An air cylinder tilts a load through a crank. One pin design has to serve both its ends and come out for service without a press.
- Bores: 20 H7 throughout.
- Upper joint: an eye 32 wide between two 8 mm plates that stand 32.6 apart, so 48.6 overall.
- Lower joint: a fork 48 wide with a gap of 20, holding a 12 mm crank in its middle.
- Force: 2,510 N, reversing, about once a minute; the joints swing, greased monthly.
- Retained at both ends by circlips DIN 471, 20 x 1.2, whose grooves are 19 x 1.3.
- Room: 60 mm end to end.
- Wet stone dust; 600 a year.

The fork is the harder case. Its arms bear 17 mm from the middle and the crank is only 12 wide, so bending is 1,257 N x (17 - 3) mm = 17.6 N m, about 23 MPa in a 20 mm pin. C45 as rolled is ample, with zinc against rust.

It is turned and grooved from bar in one chucking. The body is 19.94, so it slides in by hand after plating. The grooves' inner faces are 49.4 apart, which gives the upper joint 0.8 mm of end play and the fork 1.4. Outside each groove 1.5 mm of metal, chamfer included, remains to back the clip, and that sets the length at 55. Both ends have a 0.5 chamfer to lead through the bores. Being symmetrical, it can't go in the wrong way round.

The model, in OpenSCAD:

```openscad
// Pin.

$fn = 96;

EDGE = 0.5;  // chamfer of turned pieces
PIN_D = 20;
PIN_L = 55;
PIN_GRIP = 49.4;
CLIP_GROOVE = 19;
CLIP_SLOT = 1.3;
SIDES = [-1, 1];

// A round piece, centred, with the edges at both ends chamfered.
module turned(r, l) {
    rotate_extrude()
        polygon([
            [0, -l / 2],
            [r - EDGE, -l / 2],
            [r, -l / 2 + EDGE],
            [r, l / 2 - EDGE],
            [r - EDGE, l / 2],
            [0, l / 2]
        ]);
}

module ring_section(d, bore) {
    difference() {
        circle(d = d);
        circle(d = bore);
    }
}

difference() {
    turned(PIN_D / 2 - 0.03, PIN_L);
    for (s = SIDES)
        translate([0, 0, s * (PIN_GRIP + CLIP_SLOT) / 2])
            linear_extrude(CLIP_SLOT, center = true)
                ring_section(PIN_D, CLIP_GROOVE);
}
```
